A grab's tine swings through 68 degrees on a fixed pin ground to 24.92 mm, in grit and rain, without seals. Its hub is 82 mm long with a 32 mm bore, and takes one bush from each end. The hub sits between two fixed faces 88 mm apart and should keep 1 mm of play on each side. Grease enters from the pin, 8 mm from the middle of the hub. In a hard stall the pair carries 61 kN, always on much the same side, and the tine also pushes sideways. At 1,200 a year, the bushes are a spare part that dealers press in.

Grit will get in, so the bush has to be hard: 16MnCr5, turned, case-hardened and ground. Each is 28 mm long, which gives 61,000 / (2 x 28 x 25) = 44 MPa and leaves a 26 mm grease chamber between the two.

The 3 mm between hub and fixed face is shared by a 2 mm flange and the 1 mm of play. The flange is 38 mm across and takes the side thrust, so the softer hub never rubs. The outside is 32.08 mm for a firm press fit, with a slim taper at the leading end. Pressing closes the bore by about 0.05 mm, so it is ground to 25.05 and ends with 0.08 mm of play on the pin. A shallow ring groove, 10 mm from the flange, leads grease round to the loaded side. A small undercut beneath the flange lets it seat flat.

The part in CadQuery (millimetres):

```python
"""Hub bush."""

import cadquery as cq

HUB_PRESS = 0.08
BUSH_SHRINK = 0.05  # pressing closes a bush's bore by as much, so it is ground over size
EDGE = 0.5  # lead-in of turned edges
HUB_BORE = 32
PIVOT_PIN_D = 25
BUSH_FLANGE_T, BUSH_RELIEF_R, BUSH_RELIEF = 2, 1, 0.5
HUB_BUSH = dict(bore=PIVOT_PIN_D + BUSH_SHRINK, d=HUB_BORE + HUB_PRESS, length=28, flange=38)
GREASE_RING_AT, GREASE_RING_R, GREASE_RING = 10, 3, 0.5  # a groove in each bush leads the grease round to the loaded side: place, radius, depth


def turned(profile):
    """A round piece about Z, from the (diameter, z) corners of half its section."""
    return (
        cq.Workplane("XZ")
        .polyline([(d / 2, z) for d, z in profile])
        .close()
        .revolve(360, (0, 0, 0), (0, 1, 0))
    )


def tube_bore(d, z0, z1):
    """Corners of a through bore with a lead-in at both ends, from z1 down to z0."""
    return [(d + 2 * EDGE, z1), (d, z1 - EDGE), (d, z0 + EDGE), (d + 2 * EDGE, z0)]


def bush_profile(size):
    """z = 0 is the face of the flange that bears on the hub."""
    d, flange = size["d"], size["flange"]
    return [(flange, -BUSH_FLANGE_T), (flange, 0), (d, 0), (d, size["length"] - 2 * EDGE), (d - EDGE, size["length"])]


size = HUB_BUSH

relief = cq.Solid.makeTorus(
    size["d"] / 2 - BUSH_RELIEF + BUSH_RELIEF_R, BUSH_RELIEF_R, cq.Vector(0, 0, BUSH_RELIEF_R)
)
grease_ring = cq.Solid.makeTorus(
    size["bore"] / 2 + GREASE_RING - GREASE_RING_R, GREASE_RING_R, cq.Vector(0, 0, GREASE_RING_AT)
)

result = (
    turned(bush_profile(size) + tube_bore(size["bore"], -BUSH_FLANGE_T, size["length"]))
    .cut(relief)
    .cut(grease_ring)
)
```
